In a robot's wrist a bevel gear drives a toothed-belt pulley through this shaft, at about 3,050 rpm and with up to 28 N m. From the point where the gear cones meet, outward: the gear fills 20 to 45 mm, ball bearings 45 to 56 and 105 to 116 with a spacer between them, and the pulley 116 to 159, with a recess in its end down to 156.5. All have 15 mm bores but the spacer, whose bore is 15.75; gear and pulley take keys 5 mm wide and 22 long. The belt's middle is at 146.5 mm and pulls with about 800 N; the gear's teeth push sideways with up to 1.7 kN at 21.5 mm. A turning head of 16.5 mm radius crosses in front of the gear. One per robot, 300 a year.

Everything on this shaft is a row of rings, so one screw can hold them all. A 19 mm collar stops the gear at 20 mm. It is only 2 mm thick, which leaves 1.5 mm to the head that turns in front. From there the shaft runs at 15.01 mm to 156 mm, half a millimetre short of the pulley's recess, so a washer and an M6 screw in its end clamp the pulley, rings and gear against the collar.

The gear's teeth push 29 mm inside the inner bearing's centre: 49 N m, or 149 MPa of bending. The belt, 36 mm outside the outer one, makes 87. Over the M6 thread only 1.5 mm of steel remains under the outer keyway. Taken as a 12 mm bar with a 6 mm hole, that end sees 88 MPa of shear. C45 is enough for these, and the piece comes off the lathe with two keyways to mill.

The part in build123d (millimetres):

```python
"""Long cross shaft."""

import math
from collections import namedtuple
from build123d import *

UP = (0, 0, 1)
FRONT = (1, 0, 0)
FAR = (0, 1, 0)
HERE = Location()
SEAT = 0.01  # a shaft over its nominal size, or a bore under it, where rings and hubs are pressed in place
LEAD = 0.5  # lead-in chamfer
RAMP, TURNED_RAMP, MILLED_RAMP = 3, 20, 30  # length and angles of the lead-in over which an O-ring or a lip slides
PITCH = {3: 0.5, 4: 0.7, 5: 0.8, 6: 1, 8: 1.25, 10: 1.5, 12: 1.75, 16: 2, 20: 2.5, 24: 3}
DRILL_POINT = 0.3  # height of a 118 degree point, in diameters
Hole = namedtuple("Hole", "spot d depth thread pitch through reamed", defaults=(0, 0, False, False))
Seat = namedtuple("Seat", "spot d depth above cored fit island ramp", defaults=(0, 0, False, 0, False))  # a round milled recess, bore or face
Flat = namedtuple("Flat", "spot length width above")  # a milled rectangle of face
FLAT_CORNER = 10
Keyway = namedtuple("Keyway", "spot length width depth")
Track = namedtuple("Track", "spot radius width depth half")  # a milled arc, half degrees each side of x, between two seats


def spot(at, way, x=None):
    return Location(Plane(at, x or (FRONT if abs(way[0]) < 0.9 else FAR), way))


def lift(place, z):
    return place * Pos(0, 0, z)


def way_of(place):
    return Plane(place).z_dir


def tapped(spots, d, reach, grip=0, pitch=None):
    """Blind tapped holes, grip below the spots, for screws that go reach into them."""
    p = pitch or PITCH[d]
    return [Hole(lift(s, -grip), d, reach + 4 * p, reach + 2 * p, p) for s in spots]


def core_size(hole):
    return math.ceil((hole.d - hole.pitch) * 10 - 1e-6) / 10


def outline(points, plane=Plane.XY):
    """A closed outline through (x, y) or (x, y, corner radius)."""
    with BuildSketch(plane) as sketch:
        Polygon(*[p[:2] for p in points], align=None)
        for radius in {p[2] for p in points if len(p) > 2}:
            corners = [Vector(p[:2]) for p in points if p[2:] == (radius,)]
            fillet([v for v in sketch.vertices() if any((Vector(v) - c).length < 1e-4 for c in corners)], radius)
    return sketch.sketch


def oblong(x0, x1, y0, y1, radius):
    return [(x0, y0, radius), (x1, y0, radius), (x1, y1, radius), (x0, y1, radius)]


def turn(profile, on=HERE, mode=Mode.ADD, arc=360):
    """Revolves a half section, given in (radius, z), about the z axis of on."""
    revolve(outline(profile, Plane(on * Rot(90, 0, 0))), Axis(on.position, way_of(on)), arc, mode=mode)


def sector(r0, r1, z0, z1, half, on=HERE, mode=Mode.ADD):
    """Part of a ring, half degrees each side of x."""
    turn([(r0, z0), (r1, z0), (r1, z1), (r0, z1)], on * Rot(0, 0, -half), mode, 2 * half)


def frustum(d0, z0, d1, z1):
    return [(0, z0), (d0 / 2, z0), (d1 / 2, z1), (0, z1)]


def slab(points, plane, thickness, mode=Mode.ADD):
    extrude(outline(points, plane), thickness, dir=plane.z_dir, mode=mode)


def revolved(profile):
    return Solid.revolve(Face(Wire.make_polygon([(r, 0, z) for r, z in profile])), 360, Axis.Z)


def drill(holes):
    """Drilled, tapped and reamed holes; threads are plain, at the major diameter."""
    tools = []
    for h in holes:
        r = core_size(h) / 2 if h.thread else h.d / 2
        if h.through:
            profile = frustum(h.d, 0.5, h.d, -h.depth - 0.5)
        else:
            mouth = [(h.d / 2, -h.thread), (r, -h.thread)] if h.thread else []
            profile = [(0, 0.5), (h.d / 2, 0.5), *mouth, (r, -h.depth), (0, -h.depth - 2 * r * DRILL_POINT)]
        tools.append(h.spot * revolved(profile))
    add(tools, mode=Mode.SUBTRACT)


def machine(cuts):
    """Milled seats, faces and keyways, then the holes."""
    for c in cuts:
        if isinstance(c, Flat):
            slab(oblong(-c.length / 2, c.length / 2, -c.width / 2, c.width / 2, FLAT_CORNER), Plane(c.spot), c.above + 1, Mode.SUBTRACT)
        elif isinstance(c, Keyway):
            extrude(slot(c.length, c.width, Plane(lift(c.spot, -c.depth))), c.depth + 1, mode=Mode.SUBTRACT)
        elif isinstance(c, Track):
            sector(c.radius - c.width / 2, c.radius + c.width / 2, -c.depth, 1, c.half, c.spot, Mode.SUBTRACT)
    batch = []
    for c, following in zip(cuts, [*cuts[1:], None]):
        if isinstance(c, Seat):
            r, inner, top = c.d / 2, c.island / 2, c.above + 0.5
            rim = [(r, -LEAD), (r + LEAD + 0.2, 0.2), (r, 0.2), (r, top)] if c.fit and c.above else [(r, -LEAD), (r + LEAD + top, top)] if c.fit else [(r, top)]
            if c.ramp:
                rim = [(r, -RAMP), (r + (RAMP + top) * math.tan(math.radians(MILLED_RAMP)), top)]
            batch.append(c.spot * revolved([(inner, -c.depth), (r, -c.depth), *rim, (inner, top)]))
            if not (isinstance(following, Seat) and following[1:] == c[1:]):
                add(batch, mode=Mode.SUBTRACT)
                batch = []
    holes = [c for c in cuts if isinstance(c, Hole)]
    if holes:
        drill(holes)


def slot(length, width, plane):
    with BuildSketch(plane) as sketch:
        SlotOverall(length, width)
    return sketch.sketch


Turned = namedtuple("Turned", "outside bores", defaults=((),))


def stepped(steps, inside=False):
    """The line that the tool follows along the steps, in (radius, z)."""
    way, points = -1 if inside else 1, []
    for k, (d, z0, z1, *ramps) in enumerate(steps):
        before = steps[k - 1][0] if k and steps[k - 1][2] == z0 else None
        after = steps[k + 1][0] if k + 1 < len(steps) and steps[k + 1][1] == z1 else None
        if not d:
            points += [(0, z0), (0, z1)]
            continue
        opens = [n is None or ramp or way * (d - n) > 4 * LEAD for n, ramp in zip((before, after), ramps or (0, 0))]
        (in0, along0), (in1, along1) = [(length * math.tan(math.radians(TURNED_RAMP)), length) if length else (LEAD, LEAD) for length in ramps or (0, 0)]
        points += [(d / 2 - way * in0, z0), (d / 2, z0 + along0)] if opens[0] else [(d / 2, z0)]
        points += [(d / 2, z1 - along1), (d / 2 - way * in1, z1)] if opens[1] else [(d / 2, z1)]
    return points


def turned_profile(piece):
    bores = piece.bores or [(0, piece.outside[0][1], piece.outside[-1][2])]
    return stepped(piece.outside) + stepped(bores, True)[::-1]


Key = namedtuple("Key", "width height sink room")  # depth in the shaft and in the hub
KEY_FOR, KEY_LENGTH = {15: Key(5, 5, 3, 2.3), 25: Key(8, 5, 3.1, 2), 40: Key(12, 6, 3.9, 2.2)}, 22  # DIN 6885 A by shaft diameter; the low form for 25 and 40


def key_seat(d, z):
    """The keyway of a shaft along z, toward +x."""
    return Keyway(spot((d / 2, 0, z), FRONT, UP), KEY_LENGTH, KEY_FOR[d].width, KEY_FOR[d].sink)


MITRE_TOE = 20
MITRE_BACK = 45
PULLEY_WIDTH = 25
PULLEY_RECESS = 2.5


def make_turned(blank, cuts=(), grooves=(), bore_grooves=()):
    with BuildPart() as piece:
        turn(turned_profile(blank))
        for d, middle, width in grooves:
            sector(d / 2, d / 2 + 6, middle - width / 2, middle + width / 2, 180, mode=Mode.SUBTRACT)
        for d, middle, width in bore_grooves:
            turn(frustum(d, middle - width / 2, d, middle + width / 2), mode=Mode.SUBTRACT)
        machine(cuts)
    return piece.part


SHAFT_D = 15
MITRE_KEY_AT = (MITRE_TOE + MITRE_BACK) / 2
CARTRIDGE_END = 116
PULLEY_NOSE = 2
PULLEY_FLOOR = CARTRIDGE_END + PULLEY_NOSE + PULLEY_WIDTH - PULLEY_RECESS
FAR_RISE = 16  # this shaft's belt lies this much further out than that of the wrist's shorter cross shafts
MITRE_KEY = key_seat(SHAFT_D, MITRE_KEY_AT)
FAR_PULLEY_KEY = key_seat(SHAFT_D, 128 + FAR_RISE)


def cross_shaft(end, key):
    return Turned([(19, MITRE_TOE - 2, MITRE_TOE), (SHAFT_D + SEAT, MITRE_TOE, end)]), [MITRE_KEY, key, *tapped([Pos(0, 0, end)], 6, 10)]


LONG_CROSS_SHAFT = cross_shaft(PULLEY_FLOOR + FAR_RISE - 0.5, FAR_PULLEY_KEY)

result = make_turned(*LONG_CROSS_SHAFT)
```
